Job: shut the grease chamber of a robot's wrist, in which a pair of bevel gears runs. It comes off only for service of the gears and of the screws behind them.

Measured from the chamber's face, the gears come to within 4 mm inside. Outside, a torch hose passes 21 mm away; it moves as the wrist bends and may brush the cover. The chamber's bore is 62 mm, with a 0.6 mm chamfer at its mouth. Round it lies a machined face 80 across, with four M3 threads on a 70 mm circle at 45°. The joint gets liquid sealant. Grease inside, spatter outside, up to 60 °C. One for each robot, 800 robots a year.

The hose and the gears leave little depth on either side, so I make a flat disc, turned from 6061 bar. Its spigot is 61.96 mm across and only 1 mm long. Its last 0.4 mm reaches past the chamfer and centres it in the bore, and 3 mm stays free to the gears.

Outside it rises 5.5 mm, which leaves the hose 15 mm. The rim is 78 mm across and slopes down over its last 2 mm, so a hose that brushes it meets no square edge. For the same reason the M3 heads are sunk: they stand on 2.5 mm of metal and end level with the face, though their outer edges still stand out of the slope by under 1 mm.

Inside the screw holes, the joint keeps a closed band 1.7 mm wide for the sealant, so grease can't creep out along the threads. The outside is painted and the joint masked.

The part in build123d (millimetres):

```python
"""Wrist cap."""

import math
from dataclasses import dataclass
from build123d import *

RIGHT = (1, 0, 0)
BACK = (0, 1, 0)
UP = (0, 0, 1)
LEAD_IN = 0.6
SLIP = 0.04
PITCH = {3: 0.5, 4: 0.7, 5: 0.8, 6: 1, 8: 1.25, 10: 1.5, 12: 1.75, 15: 1, 16: 2}
CLEAR = {3: 3.4, 4: 4.5, 5: 5.5, 6: 6.6, 8: 9, 10: 11, 12: 13.5, 16: 18}
SLOT_TRAVEL = 0.75  # of two dowels, the second stands in a slot that points at the first and leaves it so much room each way
NOTCH_W = 3
WRIST_CAP_PCD = 70


def facing(way, at=(0, 0, 0)):
    """The plane through a point that looks one way."""
    return Plane(at, x_dir=UP if way[0] and way[1] else BACK if way[0] else RIGHT, z_dir=way)


def toward(way, at=(0, 0, 0), turn=0):
    """The place of a piece whose own z axis points that way."""
    return facing(way, at).location * Rot(0, 0, turn)


def polar(r, angle):
    return r * math.cos(math.radians(angle)), r * math.sin(math.radians(angle))


def spots(way, at, points):
    return [tuple(facing(way, at).from_local_coords(p)) for p in points]


def ring(way, at, pcd, count, start=0):
    return spots(way, at, [polar(pcd / 2, start + 360 * k / count) for k in range(count)])


def rounded(corners):
    """A flat face through corners (u, v) or (u, v, radius)."""
    turns = []
    for before, corner, after in zip([corners[-1], *corners], corners, [*corners[1:], corners[0]]):
        here, r = Vector(corner[:2]), sum(corner[2:])
        a, b = (Vector(before[:2]) - here).normalized(), (Vector(after[:2]) - here).normalized()
        half = math.radians(a.get_angle(b)) / 2
        turns.append([here + a * r / math.tan(half), here + (a + b).normalized() * (r / math.sin(half) - r), here + b * r / math.tan(half)] if r else [here])
    edges = []
    for turn, following in zip(turns, [*turns[1:], turns[0]]):
        if len(turn) == 3:
            edges.append(Edge.make_three_point_arc(*turn))
        edges.append(Edge.make_line(turn[-1], following[0]))
    face = Face(Wire(edges))
    return face if face.normal_at().Z > 0 else rounded(corners[::-1])


def oblong(u0, u1, v0, v1, r=0):
    return rounded([(u0, v0, r), (u1, v0, r), (u1, v1, r), (u0, v1, r)])


def long_hole(width, u0, u1):
    """A slot between two centres on the u axis."""
    r = width / 2
    return Face(Wire([Edge.make_three_point_arc((u0, r), (u0 - r, 0), (u0, -r)), Edge.make_line((u0, -r), (u1, -r)),
                      Edge.make_three_point_arc((u1, -r), (u1 + r, 0), (u1, r)), Edge.make_line((u1, r), (u0, r))]))


def prism(plane, face, start, end):
    return Solid.extrude(plane.offset(start) * face, plane.z_dir * (end - start))


def turned(profile, way=UP, at=(0, 0, 0)):
    """A body of revolution from points (diameter, height) or (diameter, height, radius)."""
    section = Plane.XZ * rounded([(p[0] / 2, *p[1:]) for p in profile])
    return toward(way, at) * Solid.revolve(section, 360, Axis.Z)


@dataclass
class Cut:
    """A machined feature. It opens toward way at each point of at, and goes depth into the metal."""
    kind: str  # face, pocket, backface, bore, seat (a bore that fits), spot (a flat-bottomed drilling), slot (for a dowel), notch, drill, ream or tap
    name: str
    way: tuple
    at: list
    size: object  # a diameter; (width, height, corner radius) for a face or pocket; a slot's width; a notch's run (u, v)
    depth: float = 0
    above: float = 0  # metal that stands over the mouth
    cored: float = 0  # the hole that is there already
    through: bool = False
    lead: float = LEAD_IN

    @property
    def drilled(self):
        return self.depth + (0 if self.through else 3 * PITCH[self.size] if self.kind == "tap" else self.kind == "ream")

    @property
    def pilot(self):
        return self.size - PITCH[self.size] if self.kind == "tap" else round(self.size - 0.2, 1)

    def outline(self):
        w, h, r = self.size
        return oblong(-w / 2, w / 2, -h / 2, h / 2, r)

    def room(self, at):
        d, top, floor = self.size, self.above, -self.depth
        if self.kind in ("face", "pocket"):
            return prism(facing(self.way, at), self.outline(), floor, top)
        if self.kind == "slot":
            return prism(facing(self.way, at), long_hole(d, -SLOT_TRAVEL, SLOT_TRAVEL), floor, top)
        if self.kind == "notch":
            run = Vector(d)
            return prism(Plane(toward(self.way, at, math.degrees(math.atan2(run.Y, run.X)))), long_hole(NOTCH_W, 0, run.length), floor, top)
        wall = [(d, top), (d, floor)]
        if self.kind == "seat" and self.lead:
            wall = [(d + 2 * self.lead, 0), (d, -self.lead), (d, floor)]
        elif self.drilled > self.depth:
            wall += [(self.pilot, floor), (self.pilot, -self.drilled)]
        return turned([(0, wall[0][1]), *wall, (0, wall[-1][1])], self.way, at)


def machine(cuts):
    """Takes the machined features out of the piece being built."""
    for cut in cuts:
        add([cut.room(at) for at in cut.at], mode=Mode.SUBTRACT, clean=False)


def lathe_section(profile):
    with BuildSketch(Plane.XZ) as half:
        Polygon(*[(d / 2, z) for d, z in profile], align=None)
    return half.sketch


CAP_GRIP = 2.5
WRIST_CAP = [(62 - SLIP, -1), (62 - SLIP, 0), (78, 0), (78, 3.5), (74, 5.5), (0, 5.5), (0, -1)]


def cap_cuts(pcd):
    holes = ring(UP, (0, 0, CAP_GRIP), pcd, 4, 45)
    return [Cut("bore", "screw heads", UP, holes, 6, above=3.5), Cut("drill", "screws", UP, holes, CLEAR[3], CAP_GRIP, through=True)]


profile = WRIST_CAP
cuts = cap_cuts(WRIST_CAP_PCD)

with BuildPart() as piece:
    revolve(lathe_section(profile), Axis.Z)
    machine(cuts)

result = piece.part
```
